At the front of a radio-controlled slope mower, two upright steel arms reach forward from the frame, and their inner faces are 670 mm apart. We need the cross member that ties their tips together and carries the front hood's two hinges. Each arm offers a flat area of about 60 × 60 mm with a 10.5 mm hole through its centre; take that centre as the datum. The hinges stand on flat steel pads 76 mm wide, centred 272 mm to either side of the machine's middle, with their undersides 25 mm above the datum; they reach from 58 mm ahead of it to 12 mm behind it. A stem that springs back may strike the member anywhere with 1,500 N. It lives outdoors in wet grass. We build 100 machines a year, one in each.

The worst blow lands midway between the arms: 1,500 N × 670 / 4 = 251 N·m. A round tube of 50 × 2.5 mm has a section modulus of 4,220 mm³, so the stress is 60 MPa, about a quarter of what S235 bears before it yields.

The diameter also settles the hinges. With the tube centred on the arms' flat areas, its crown lies 25 mm up, exactly under the pads, which are welded straight onto it.

The tube is sawn square to 670 mm and butts against the arms' inner faces, so it needs no notching or bending, and the saw's length sets the arms' spacing. It has no holes: those in the arms open into its ends, and let hot air out during welding and baking. They must be plugged after coating, or water stands up to 17 mm deep in the bare bore. It is powder-coated together with the welded frame.

CAD program (build123d, mm):

```python
"""Nose tube. Its length runs along z here, and across the machine in use; the origin is the datum on one arm."""

from collections import defaultdict
from functools import cache
from build123d import *

NOSE_HALF = 335
NOSE_D = 50
BAR_WALL = 2.5


def break_edges(p, t, size):
    """Breaks the cut edges along both faces of a sheet or tube, t thick. Screw holes stay square."""
    if size:
        normals = defaultdict(list)
        for face in p.faces():
            for edge in face.edges():
                normals[edge].append(face.normal_at(edge @ 0.5))
        square = [edge for edge, pair in normals.items() if len(pair) == 2 and pair[0].get_angle(pair[1]) > 60]
        chamfer([edge for edge in square if abs(edge.length - t) > 0.1 and not (edge.is_closed and edge.length < 50)], size)


def tube_length(d, wall, length, edge=0):
    with BuildPart() as p:
        with BuildSketch():
            Circle(d / 2)
            if wall:
                Circle(d / 2 - wall, mode=Mode.SUBTRACT)
        extrude(amount=length)
        break_edges(p, wall, edge)
    return p.part


@cache
def make_nose_tube():
    return tube_length(NOSE_D, BAR_WALL, 2 * NOSE_HALF)


result = make_nose_tube()
```
